The rear axle of an indoor robot rocks 3° each way about a pin that runs fore and aft.

- The pin passes through two aluminium supports, each 10 mm thick with a 12 mm hole, inner faces 57.2 mm apart. Rolled plate thickness may add a few tenths.
- Between them, the axle turns on the pin in two plastic bushes, bore 12 mm, 15 mm long, one at each face of a 55 mm beam. The 15 mm include a 1 mm flange, which lies outside the beam's face.
- Assembly runs from the rear: pin into the rear support, then the axle, then the front support.
- Ahead of the front support a motor begins after 13 mm; behind the rear one there are 25 mm.
- With the axle against its stop, the pin carries 1.5 kN.
- The pin may not turn in the supports or work its way out.
- Dry rooms; 50 a year.

Half of 1.5 kN acts at each side, about 12.6 mm from bush centre to support centre. That makes 9.5 N·m, or some 56 MPa in a 12 mm pin, so 303 stainless is strong enough. It turns well and does not rust against the dry bushes.

The pin is turned from bar. An 18 mm head, 3 mm thick, stops it at the rear support. Under the head, a 12.05 mm land, 9 mm long, presses into that support and keeps the pin from turning. The rest is 11.97 mm, so that it slides through bushes and front support, with a 1 mm chamfer to find the holes.

A groove for a standard 12 mm circlip starts 78 mm from the head. The supports measure 77.2 mm over all, and the 0.8 mm left absorbs thick plates. Beyond the groove the tip ends 4.8 mm past the front support, well short of the motor.

CAD program (FreeCAD, mm):

```python
"""Rocker pin. z = 0 is the rear face of the rear support, and z points to the rear."""

import FreeCAD as App
import Part
from FreeCAD import Vector

SLIP = 0.03
LEAD = 0.5
TIP_CHAMFER = 1
END_PLAY = 0.1
BEAM_W = 55
PIN_D = 12
BUSH_T = 1
MEMBER_T = 10
MEMBER_GAP = BEAM_W / 2 + BUSH_T + END_PLAY  # from the beam's middle to a support's inner face
PIN_HEAD_D, PIN_HEAD_T, PIN_TIP, PIN_PLAY = 18, 3, 4, 0.8  # the play outlasts the thickness of two rolled plates
PIN_GRIP, PIN_LAND = 2 * (MEMBER_GAP + MEMBER_T) + PIN_PLAY, PIN_D + 0.05  # the land under its head is pressed into the rear member
PIN_CLIP = dict(groove=11.5, slot=1.1)  # DIN 471 12 x 1


def turned(outline):
    """The half section of a piece turned about z, from (diameter, z) corners."""
    points = [Vector(d / 2, 0, z) for d, z in outline]
    return Part.Face(Part.makePolygon(points + points[:1]))


d, groove, end = PIN_D - SLIP, -PIN_GRIP - PIN_CLIP["slot"], -PIN_GRIP - PIN_TIP
half = turned([(0, PIN_HEAD_T), (PIN_HEAD_D, PIN_HEAD_T), (PIN_HEAD_D, 0), (PIN_LAND, 0), (PIN_LAND, 2 * LEAD - MEMBER_T), (d, LEAD - MEMBER_T), (d, -PIN_GRIP),
               (PIN_CLIP["groove"], -PIN_GRIP), (PIN_CLIP["groove"], groove), (d, groove), (d, end + TIP_CHAMFER), (d - 2 * TIP_CHAMFER, end), (0, end)])
pin = half.revolve(Vector(0, 0, 0), Vector(0, 0, 1), 360)

result = pin
Part.show(result)
```
